Eight magnets, 20 mm wide in a row 67 mm long, are bonded to this plate, which closes their magnetic circuit (about 0.16 mWb a pole, or 1 T over 8 x 20 mm, half to each neighbour) and holds them against a 200 N pull towards a motor slab. There is 2.5 mm between the magnets and the aluminium carriage jaw behind them; with x across and y along from the row's centre, the upper jaw has M2 clearance holes at x = ±12 mm, y = ±9 and ±31 mm, the lower jaw only those at ±31 mm, and one plate must serve both. It must also clear 7 mm screw heads at x = 15, y = ±19 mm, and the tips of M3 screws, meant to enter the 6 mm upper jaw by 5 mm, that may come through it at y = 0 for x = -15, -3.5 and 8 mm, and at x = -3.5 mm for y = ±19.5 and ±29 mm; conditions are dry, and the year's need is 1,600.

A back iron wants cheap, soft, magnetic steel, so S235 it is: laser-cut from 2.5 mm sheet, tapped in a jig and blackened against rust.

The plate is 30 x 67 mm. It matches the row's length and is 5 mm wider than the magnets on each side, which makes room for the screws. Its narrowest section is at y = 0, where three reliefs leave 21 mm. There 0.08 mWb/(21 x 2.5 mm²) = 1.5 T, below saturation for mild steel, which is at about 2 T.

Eight M2 threads suit the upper jaw; the lower one uses the four at the ends. Even four screws carry only 50 N each.

Two 9 mm notches in one long edge pass the 7 mm heads with 1 mm all round. Seven 3.6 mm reliefs, one of them cut by the other edge, let an M3 screw up to 3 mm too long run on instead of pushing the plate off its seat.

The part in FreeCAD (millimetres):

```python
"""Yoke. The back iron of a magnet row, whose centre is at x = 153.5, y = 0; the notches clear the 7 mm screw heads, and the reliefs the M3 screws' tips."""

import FreeCAD as App
import Part
from FreeCAD import Vector

R_RAIL = 150
RAIL_WIDTH = 20
R_TOOTH = 153.5
YOKE, YOKE_T, YOKE_CORNER, YOKE_NOTCH_D, YOKE_RELIEF_D = (30, 67), 2.5, 1, 9, 3.6
R_YOKE_SCREWS = (141.5, 165.5)
S_YOKE_SCREWS = (9, 31)
TOOL_HOLES = [(r, 0) for r in (138.5, 150, 161.5, 172.5)] + [(r, s) for r in (150, 184.5) for s in (-29, -19.5, 19.5, 29)]
ROLLER_ROOT_D = 17
ROLLER_SPAN = (RAIL_WIDTH + ROLLER_ROOT_D) / 2
R_OUTER_ROLLER, S_OUTER_STUD = R_RAIL + ROLLER_SPAN, 19
STUDS = [(R_OUTER_ROLLER, side * S_OUTER_STUD) for side in (-1, 1)]
YOKE_HOLES = [(r, side * s) for side in (-1, 1) for r in R_YOKE_SCREWS for s in S_YOKE_SCREWS]
YOKE_RELIEFS = [(r, s) for r, s in TOOL_HOLES if abs(r - R_TOOTH) <= YOKE[0] / 2]


def cylinders(points, diameter):
    return [Part.makeCylinder(diameter / 2, YOKE_T + 2, Vector(x, y, -1)) for x, y in points]


yoke = Part.makeBox(YOKE[0], YOKE[1], YOKE_T, Vector(R_TOOTH - YOKE[0] / 2, -YOKE[1] / 2, 0))
corners = [e for e in yoke.Edges if e.BoundBox.ZLength > YOKE_T / 2]
yoke = yoke.makeFillet(YOKE_CORNER, corners)

cutters = cylinders(STUDS, YOKE_NOTCH_D) + cylinders(YOKE_RELIEFS, YOKE_RELIEF_D) + cylinders(YOKE_HOLES, 2)
for cutter in cutters:
    yoke = yoke.cut(cutter)

result = yoke
Part.show(result)
```
